In a telescopic boom, the moving section bears on slide pads just inside the fixed tube's mouth. The mouth's wall needs reinforcing there.

Interfaces, in mm from the mouth's end face and the boom's axis:

- Tube: 120 square, 5 wall, outer corner radius 12.
- Each of the four walls has two pad pegs, 30 from the mouth and 17 either side of the middle. Their heads are 23.9 across and stand up to 5 above the tube. One M6 screw between each pair, with an 18 washer, keeps both heads in.
- Pads press on a wall with up to 20 kN, over the first 82 mm.
- A hose block under the tube starts 102 from the mouth.
- A cylinder slides past one side, 71 from the axis.

It works outdoors, and 150 a year are wanted.

The load comes on all four walls near an open end, so the reinforcement should be a closed ring. The simplest is a length of larger square tube, S355, 130 mm outside with a 4 mm wall, sawn to 95 mm and welded on. It has 1 mm of play round the 120 tube, which takes up most of the tolerance of both. At the limits of EN 10219 (0.8% on each outside, 10% on the collar's wall) they would need 0.96 + 1.04 + 0.8 = 2.8 mm, and there are 2 mm across, so both are measured before welding and a tight pair is swapped.

Across that play, the tube's wall would have to bulge 1 mm before the collar helped it. So the collar must be welded to the tube along all four walls, at both ends. Bending together as two separate plates, 5 and 4 mm walls carry (5³ + 4³) / 5³, or 1.5 times, as much as the 5 mm wall alone. At 95 mm it covers the whole pad and stops 7 short of the hose block. Its side, at 65 from the axis, clears the cylinder by 6.

Play and wall add up to 5 mm, so peg heads finish flush in their 24 mm holes and one washer can cover both. A 6.6 mm hole between them passes the screw. These holes are drilled with the tube after welding, so they line up.

CAD program (CadQuery, mm):

```python
"""Outer collar."""

import cadquery as cq

OUTER_W = 120
COLLAR_WALL = 4
COLLAR_PLAY = 1
COLLAR_R = 8
OUTER_COLLAR_L = 95
PEG_X = 30
PEG_Y = 17
PEG_HEAD_D = 24
OUTER_COLLAR_OUT = OUTER_W / 2 + COLLAR_PLAY + COLLAR_WALL


def square_tube(width, height, wall_t, radius, length):
    outer = cq.Workplane("YZ").rect(width, height).extrude(length).edges("|X").fillet(radius)
    inner = (
        cq.Workplane("YZ")
        .rect(width - 2 * wall_t, height - 2 * wall_t)
        .extrude(length)
        .edges("|X")
        .fillet(radius - wall_t)
    )
    return outer.cut(inner)


half = OUTER_COLLAR_OUT
length = OUTER_COLLAR_L

band = square_tube(2 * half, 2 * half, COLLAR_WALL, COLLAR_R, length)

for plane in ("XY", "XZ"):
    peg_heads = (
        cq.Workplane(plane)
        .pushPoints([(PEG_X, -PEG_Y), (PEG_X, PEG_Y)])
        .circle(PEG_HEAD_D / 2)
        .extrude(half + 1, both=True)
    )
    screw = cq.Workplane(plane).center(PEG_X, 0).circle(6.6 / 2).extrude(half + 1, both=True)
    band = band.cut(peg_heads).cut(screw)

result = band
```
